A toy robot listens through a slot in its chest while its own motors run a few centimetres away. The microphone needs a holder that keeps their rattle out and lets the voice in.

- Microphone: a round can, 6.0 mm across and 2.7 mm high. On its front is a dust cloth, 4.4 mm across and 0.2 mm thick, which must stay free. On its back are two solder pads that span 3.5 mm, with two leads attached before assembly.
- Pocket in the chest: round, 8.0 mm across at its front end, widening by 0.75° a side, at least 4.7 mm deep and open at the back. The sound slot, 4.4 by 1.4 mm, is in the middle of its front end.
- Sound should reach the can only from the front.
- Both can and holder go in by hand, from behind, and stay in when the toy is dropped from 0.85 m.
- Indoor use; 100,000 a year.

Rattle travels through hard contact, so the can should touch only something soft. Silicone isolates it, seals round it and grips without a fastener. It is moulded as a liquid, and the finished sleeve is stripped off its core pin, which a stiffer material wouldn't allow.

The sleeve is 8.3 mm across and 4.7 mm long, so the 8.0 mm pocket squeezes it and closes the path round the outside. A 0.4 mm chamfer at the front leads it in.

Inside, a chamber 5.7 mm across and 2.7 mm high holds the 6.0 mm can tightly. A lip 1 mm thick at each end overlaps the can by 0.5 mm all round and keeps it from sliding out. The openings through the lips are 5 mm wide: enough to clear the dust cloth at the front and the soldered leads at the back. The can is pushed in through the rear one, which stretches by a fifth.

The model, in build123d:

```python
"""Microphone boot."""

from build123d import *

BOOT_D = 8
BOOT_L = 4.7
BOOT_LIP = 1
BOOT_SQUEEZE = 0.15
ELECTRET_MIC_D = 6  # diameter of the can
ELECTRET_MIC_H = 2.7  # height of the can, without terminals and cloth (0.2)
ELECTRET_MIC_FELT = 4.4  # diameter of the dust cloth
UP = (Align.CENTER, Align.CENTER, Align.MIN)
DOWN = (Align.CENTER, Align.CENTER, Align.MAX)

with BuildPart() as boot:
    Cylinder(BOOT_D / 2 + BOOT_SQUEEZE, BOOT_L, align=UP)
    chamfer(boot.edges().sort_by(Axis.Z)[-1], 0.4)
    with Locations((0, 0, BOOT_L - BOOT_LIP)):  # the capsule lies between two lips
        Cylinder(ELECTRET_MIC_D / 2 - BOOT_SQUEEZE, ELECTRET_MIC_H, align=DOWN, mode=Mode.SUBTRACT)
    Cylinder(ELECTRET_MIC_FELT / 2 + 0.3, BOOT_L, align=UP, mode=Mode.SUBTRACT)

result = boot.part
```
